Halfway between a wing's root and its boom, one rib holds the section's shape. From the wing's datum, the skins' inner faces are at z = 15 and -12 at x = 295, 23 and -17 at x = 380, 13 and -16 at x = 480, and 1 and -12 at x = 556. A nose strip ends at x = 271. Sleeves of 22 mm at (425, 1) and 14 mm at (510, -4.5) pass through. From above come a main spar, 3 mm thick and crossing 26 degrees off square at x = 323, and eight 5 mm webs at x = 340, 372, 407, 446, 490, 532, 574 and 615; all of them keep their upper halves. A spar cap 2 mm thick runs along the bottom skin. The wing's leads pass through between the webs at x = 446 and 490: two of 5 mm at (457.5, -4) and (474.5, -4), and thinner ones between them. The rib's share of the air load at 3 g is about 25 N. Two wings an aircraft make 240 ribs a year.

With eleven crossings in 352 mm, position matters more than strength. The laser puts every slot and hole into one 3 mm plywood plate, and the plate then serves as the jig for the wing.

Because spar and webs come from above, the rib is slotted from its top edge down to mid-height. The spar's slot is 5 mm wide, since the spar crosses at an angle; the webs' slots are 5.2 to 6.1 mm. A notch in the lower edge lets the bottom cap run through unbroken.

The sleeve holes are 22.2 and 14.2 mm, for a 0.1 mm bond. Around the larger one nearly 8 mm of wood remains above and 7 mm below; under the smaller one only about 3 mm. Three windows lie between the slots; the rearmost, 30 mm long, lets the leads through. The rib ends at x = 623, before the section gets too thin to be useful.

The model, in build123d:

```python
"""Inner rib, drawn flat: x runs aft from its front end, which lies at x = 270.9 from the wing's datum; y is the datum's z, and z = 0 is the middle of the plywood."""

import math
from functools import cache
from build123d import *

GLUE, RIM = 0.1, 0.08  # bond line, and half of it where two half shells meet
PLY = 3
THICK_PLY = 5
LAND = 0.3  # left at the trailing edges
ROOT_Y, SEAM, TIP_Y = 205, 0.5, 1004
ROOT_LEAD, SWEEP = 190, 28.6
DROOP, DROOP_FROM, DROOP_RUN = 20, 150, 225  # the nose hangs below the chord plane
STATIONS = (0, 0.02, 0.08, 0.18, 0.30, 0.44, 0.56, 0.66, 0.75, 0.84, 0.93, 0.99)
FOIL_TOP = (0.6, 1.8, 4.0, 5.7, 6.1, 5.0, 3.4, 1.7, 0, 0, 0, 0)  # per cent of the chord, with a reflexed tail
FOIL_BOTTOM = (0.6, 1.6, 3.0, 4.1, 4.5, 4.4, 4.1, 3.7, 3.2, 2.2, 1.0, 0.15)
WING_LINES = ((ROOT_Y + SEAM / 2, 650), (250, 647), (330, 652), (430, 668), (600, 714), (850, 781), (TIP_Y, 822))  # y, trailing edge
BODY_LINES = (  # y, leading edge, trailing edge, heights of the back, depths of the belly
    (0, -78, 775, (8, 41, 71, 88, 95, 96, 89, 80, 68, 57, 49, 40), (17, 34, 48, 60, 67, 69, 66, 62, 53, 45, 43, 38)),
    (17, -75, 775, (8, 41, 70, 87, 94, 95, 88, 78, 66, 55, 46, 37), (17, 34, 48, 60, 67, 69, 66, 61, 53, 44, 41, 35)),
    (33, -69, 766, (9, 40, 68, 85, 91, 92, 85, 76, 64, 51, 39, 26), (17, 34, 48, 59, 66, 68, 65, 60, 52, 42, 36, 26)),
    (47, -60, 724, (11, 39, 65, 80, 87, 88, 82, 73, 61, 44, 26, 9), (17, 33, 47, 58, 65, 66, 63, 60, 53, 41, 27, 10)),
    (62, -48, 704, (13, 38, 60, 74, 81, 82, 75, 66, 51, 29, 8, 0), (17, 32, 45, 55, 62, 64, 61, 57, 50, 35, 15, 1)),
    (80, -28, 692, (14, 35, 53, 65, 72, 72, 64, 53, 36, 14, 1, 0), (17, 30, 42, 52, 58, 59, 55, 50, 41, 25, 8, 1)),
    (97, 20, 684, (13, 29, 43, 55, 61, 59, 49, 37, 20, 4, 0, 0), (15, 27, 37, 47, 52, 50, 45, 39, 30, 16, 6, 1)),
    (114, 93, 676, (10, 21, 33, 44, 49, 44, 34, 23, 8, 0, 0, 0), (11, 20, 31, 39, 42, 39, 34, 28, 21, 12, 5, 1)),
    (136, 146, 667, (6, 14, 25, 35, 38, 32, 23, 14, 2, 0, 0, 0), (6, 13, 22, 29, 31, 28, 25, 21, 17, 11, 5, 1)),
    (168, 169, 656, (3, 9, 20, 28, 30, 25, 17, 9, 0, 0, 0, 0), (3, 8, 15, 21, 23, 22, 20, 18, 16, 11, 5, 1)))
JOINERS = ((425, 1, 20), (510, -4.5, 12))  # x, z, diameter
SLEEVE_PLAY = 0.1
SLEEVE_WALL = 0.9
SWITCH_AT = (30, 88)  # a switch on the body; the rib's shape doesn't depend on it
ROOT_RIB_Y = ROOT_Y + (THICK_PLY + GLUE) / 2
BOOM_Y, BOOM_RIB = 475, 18
INNER_RIB_Y, SERVO_RIB_Y, OUTER_RIB_Y, TIP_RIB_Y = 335, (655, 752), 875, TIP_Y - PLY / 2 + GLUE
MAIN_SPAR = ((260, ROOT_RIB_Y), (655, TIP_RIB_Y))  # 15% of the chord
CAP_T, TENON_Z, NOSE_STRIP = 2, (-3, 7), 8
WEB_T = 5
INNER_WEBS = [((x0, 221), (x1, y1)) for x0, x1, y1 in ((312, 345, 358), (360, 384, 440), (407, 407, 453), (446, 446, 453),
                                                       (490, 490, 453), (530, 534, 453), (570, 578, 453), (608, 622, 453))]
OUTER_WEBS = [((446, 497), (666, 996)), ((490, 497), (555, 652)), ((535, 497), (727, 996)), ((578, 497), (747, 996)), ((596, 755), (696, 996))]
HINGE_AT = (638, 510)
HINGE_SWEEP = 16.4
LOW_SKIN_TO = -2.6
HINGE_SPAR_W, RIB_LET_IN = 11, 4
CUT = Mode.SUBTRACT


def tan(degrees):
    return math.tan(math.radians(degrees))


def polar(r, degrees):
    return r * math.cos(math.radians(degrees)), r * math.sin(math.radians(degrees))


def steps(a, b, count):
    return [a + (b - a) * k / count for k in range(count + 1)]


def fair(points, t):
    """The point at t (0 to 1) of the cubic B-spline that these control points draw."""
    spans = len(points) - 3
    k = min(int(t * spans), spans - 1)
    knots = [min(max(k + i - 3, 0), spans) / spans for i in range(8)]
    p = list(points[k:k + 4])
    for r in (1, 2, 3):
        for j in range(3, r - 1, -1):
            f = (t - knots[j]) / (knots[j + 4 - r] - knots[j])
            p[j] = [a + (b - a) * f for a, b in zip(p[j - 1], p[j])]
    return p[3]


def reach(points, axis, value, low=0):
    """Where along that curve a coordinate has this value."""
    line, high = [(p[axis],) for p in points], 1
    rising = fair(line, low) < fair(line, high)
    for _ in range(22):
        middle = (low + high) / 2
        low, high = (middle, high) if (fair(line, middle)[0] < value) == rising else (low, middle)
    return low


def curve(point, count, first=None, last=None):
    ways = [(point(t + 1e-4) - point(t - 1e-4)) / 2e-4 for t in (0, 1)]
    points = [first or point(0), *[point(t) for t in steps(0, 1, count)[1:-1]], last or point(1)]
    return Edge.make_spline(points, ways, parameters=steps(0, 1, count), scale=False)


def closed(*runs):
    """A wire through curves and single points, with straight lines between them."""
    ends = [(r @ 0, r @ 1) if isinstance(r, Edge) else (r, r) for r in runs]
    edges = []
    for run, (_, a), (b, _) in zip(runs, ends, ends[1:] + ends[:1]):
        edges += [run] * isinstance(run, Edge) + ([Edge.make_line(a, b)] if (a - b).length > 1e-5 else [])
    return Wire(edges)


def droop(x):
    return -DROOP * (max(DROOP_FROM - x, 0) / DROOP_RUN) ** 2


class Mould:
    """The inside face of one half shell. Its rows of control points follow each other along x (0) or y (1); up is 1 or -1."""

    def __init__(self, net, along, up, sections, points, sag=lambda x: 0):
        self.net, self.along, self.up, self.points, self.sag = net, along, up, points, sag
        self.places = [v - 0.1 * math.sin(2 * math.pi * v) * (1 - 2 * v) ** 2 for v in steps(0, 1, sections)]  # closer toward the ends

    @cache
    def row(self, v):
        return [fair(column, v) for column in zip(*self.net)]

    def frame(self, v, u):
        at, aside, ahead = (Vector(fair(self.row(v + dv), u + du)) for dv, du in ((0, 0), (1e-5, 0), (0, 1e-5)))
        way = (aside - at).normalized()
        return at, way, (ahead - at).normalized().cross(way).normalized() * self.up

    def moved(self, v, at, way, step):
        in_plane = (2 * v - 1) ** 6  # the two end sections stay flat
        p = at + step - way * (in_plane * tuple(step)[self.along] / tuple(way)[self.along])
        return p + Vector(0, 0, self.sag(p.X))

    def point(self, v, u, offset=0):
        at, way, normal = self.frame(v, u)
        return self.moved(v, at, way, normal * offset)

    def rim(self, v, u, wall):
        """The outer edge of the bonding land, where the formed flange is trimmed off: u = 0 leads, 1 trails."""
        at, way, normal = self.frame(v, u)
        outward = Vector(-way.Y, way.X) * (1 - 2 * u) + Vector(0, 0, self.up / 100)  # it opens a little, for the glue
        return self.moved(v, at, way, outward * (wall * tan(normal.get_angle(Vector(0, 0, self.up)) / 2) + LAND * u))

    def find(self, x, y):
        v = reach([row[0] for row in self.net], self.along, (x, y)[self.along])
        return v, reach(self.row(v), 1 - self.along, (y, x)[self.along])

    def height(self, x, y, offset=0):
        at, _, normal = self.frame(*self.find(x, y))
        return at.Z + offset / normal.Z + self.sag(x)

    def line(self, v, offset):
        return curve(lambda u: self.point(v, u, offset), self.points)

    @cache
    def skin(self, inner, outer):
        def section(v):
            front, back = (self.rim(v, u, outer) if inner == 0 and u <= self.along else None for u in (0, 1))
            tops = [foot and foot + Vector(0, 0, self.up * outer) for foot in (back, front)]
            outside = curve(lambda u: self.point(v, 1 - u, outer), self.points, *tops)
            return closed(*[run for run in (self.line(v, inner), back, outside, front) if run is not None])

        return Solid.make_loft([section(v) for v in self.places])

    @cache
    def filled(self, offset, below=30, start=0, end=1):
        """All that lies under the face at this offset, down to a level beyond the parting."""
        lines = [self.line(start + (end - start) * v, offset) for v in self.places]
        foot = lambda p: Vector(p.X, p.Y, -self.up * below)
        return Solid.make_loft([closed(line, foot(line @ 1), foot(line @ 0)) for line in lines])


def lead(y):
    return ROOT_LEAD + (y - ROOT_Y) * tan(SWEEP)


def foil_row(y, front, back, heights, up):
    return [(front + s * (back - front), y, up * (h + RIM)) for s, h in zip((0, *STATIONS, 1), (0, *heights, 0))]


def wing_row(y, back, up):
    return foil_row(y, lead(y), back, [h * (back - lead(y)) / 100 for h in (FOIL_TOP if up > 0 else FOIL_BOTTOM)], up)


def body_net(up):
    half = [foil_row(y, front, back, top if up > 0 else bottom, up) for y, front, back, top, bottom in BODY_LINES]
    half.append(wing_row(ROOT_Y - SEAM / 2, WING_LINES[0][1], up))
    return [[(x, -y, z) for x, y, z in row] for row in half[:0:-1]] + half


BACK, BELLY = (Mould(body_net(up), 1, up, 60, 33, droop) for up in (1, -1))
TOP, BOTTOM = (Mould([wing_row(y, back, up) for y, back in WING_LINES], 1, up, 24, 33) for up in (1, -1))


def trail(y):
    return fair(WING_LINES, reach(WING_LINES, 0, y))[1]


x = [Vector(x := SWITCH_AT[0] + dx, y := SWITCH_AT[1] + dy, BACK.height(x, y)) for dx, dy in ((0, 0), (0.2, 0), (0, 0.05))]
y = [Vector(x := SWITCH_AT[0] + dx, y := SWITCH_AT[1] + dy, BACK.height(x, y)) for dx, dy in ((0, 0), (0.2, 0), (0, 0.05))]
BEDDING = 1.3 * GLUE  # against a formed skin
BOOM_RIB_Y, LIGHT_RIB_Y = (BOOM_Y - BOOM_RIB, BOOM_Y + BOOM_RIB), (INNER_RIB_Y, *SERVO_RIB_Y, OUTER_RIB_Y)


def fitted(skins, a, b, thickness, start=0, end=0, count=24, inset=0):
    """Upper and lower edge of a plate that stands between two skins on the line from a to b."""
    a, b = Vector(a), Vector(b)
    way = (b - a).normalized()
    faces = [Vector(-way.Y, way.X) * (k * thickness / 2) for k in (-1, 1)]
    length = (b - a).length - end
    runs = [start + (length - start) * (t - 0.1 * math.sin(2 * math.pi * t)) for t in steps(0, 1, count)]
    edge = lambda skin, pick: [(r, pick(skin.height(p.X, p.Y, -BEDDING - inset) for p in [a + way * r + f for f in faces])) for r in runs]
    return edge(skins[0], min), edge(skins[1], max)


def web(upper, lower):
    return Face(closed(Edge.make_spline([Vector(p) for p in upper]), Edge.make_spline([Vector(p) for p in lower[::-1]])))


def patch(x0, x1, y0, y1, radius=0):
    with BuildSketch() as shape:
        with Locations(((x0 + x1) / 2, (y0 + y1) / 2)):
            RectangleRounded(abs(x1 - x0), abs(y1 - y0), radius) if radius else Rectangle(abs(x1 - x0), abs(y1 - y0))
    return shape.sketch


def window(edges, x0, x1, rim=4.5):
    """A lightening hole between the two edges."""
    near = lambda edge: [z for (x, z), (x_next, _), (x_last, _) in zip(edge, edge[1:] + edge[-1:], edge[:1] + edge) if x_next > x0 and x_last < x1]
    high, low = round(min(near(edges[0])) - rim), round(max(near(edges[1])) + rim)
    return patch(x0, x1, low, high, min(5, (high - low) / 2 - 0.5))


def disc(x, y, d):
    return Face(Wire([Edge.make_circle(d / 2, Plane((x, y, 0)))]))


def plate(outline, cuts=(), thickness=PLY):
    with BuildPart() as board:
        with BuildSketch():
            add(outline)
            for cut in cuts:
                add(cut, mode=CUT)
        extrude(amount=thickness / 2, both=True)
    return board.part


def sleeve_holes(x0):
    return [disc(x - x0, z, d + 2 * (SLEEVE_PLAY + SLEEVE_WALL + GLUE)) for x, z, d in JOINERS]


def spar_x(spar, y):
    (x0, y0), (x1, y1) = spar
    return x0 + (x1 - x0) * (y - y0) / (y1 - y0)


def crossing(spar, own, other):
    """Half the width of the slot in one plate, where a spar and a rib of these thicknesses cross."""
    slope = spar_x(spar, 1) - spar_x(spar, 0)
    return (other * math.hypot(1, slope) + own * slope) / 2 + GLUE


def slot(at, half, z0, z1):
    return patch(at - half, at + half, z0 - GLUE / 2, z1 + GLUE / 2)


def lap_z(spar, y):
    return round(sum(skin.height(spar_x(spar, y), y) for skin in (TOP, BOTTOM)) / 2, 1)


def hinge_x(y, behind):
    return HINGE_AT[0] + (y - HINGE_AT[1]) * tan(HINGE_SWEEP) + behind / polar(1, HINGE_SWEEP)[0]


def strip_x(y):
    return lead(y) + NOSE_STRIP / polar(1, SWEEP)[0]


def rib_thickness(y):
    return THICK_PLY if y in (ROOT_RIB_Y, *BOOM_RIB_Y) else PLY


def rib_line(y):
    front = spar_x(MAIN_SPAR, y) + crossing(MAIN_SPAR, THICK_PLY, PLY) if y in BOOM_RIB_Y else strip_x(y + rib_thickness(y) / 2) + GLUE
    hinge = hinge_x(y - PLY / 2, LOW_SKIN_TO - (HINGE_SPAR_W - RIB_LET_IN) * (y in LIGHT_RIB_Y))
    return (front, y), (hinge if y > HINGE_AT[1] else round(trail(y) - 0.08 * (trail(y) - lead(y))), y)


def rib(y, windows, cuts, rim=4.5):
    a, b = rib_line(y)
    edges = fitted((TOP, BOTTOM), a, b, rib_thickness(y))
    tenon = [patch(-2 * crossing(MAIN_SPAR, THICK_PLY, PLY), 1, *TENON_Z)] * (y in BOOM_RIB_Y)
    return plate([web(*edges), *tenon], [*[window(edges, x0 - a[0], x1 - a[0], rim) for x0, x1 in windows], *cuts(a[0])], rib_thickness(y))


def light_rib(y, windows, holes=lambda x0: []):
    """Halved under the main spar and the webs; the spar's lower cap passes under it."""
    def cuts(x0):
        crossed = [(MAIN_SPAR, PLY), *[(line, WEB_T) for line in INNER_WEBS + OUTER_WEBS if line[0][1] < y < line[1][1]]]
        laps = [slot(spar_x(line, y) - x0, crossing(line, PLY, thickness), lap_z(line, y), 60) for line, thickness in crossed]
        x = spar_x(MAIN_SPAR, y)
        return [*laps, slot(x - x0, crossing(MAIN_SPAR, PLY, PLY), -60, BOTTOM.height(x, y) + CAP_T + 4 * GLUE), *holes(x0)]

    return rib(y, windows, cuts)


result = light_rib(INNER_RIB_Y, ((347, 365), (380, 400), (453, 483)), sleeve_holes)
```
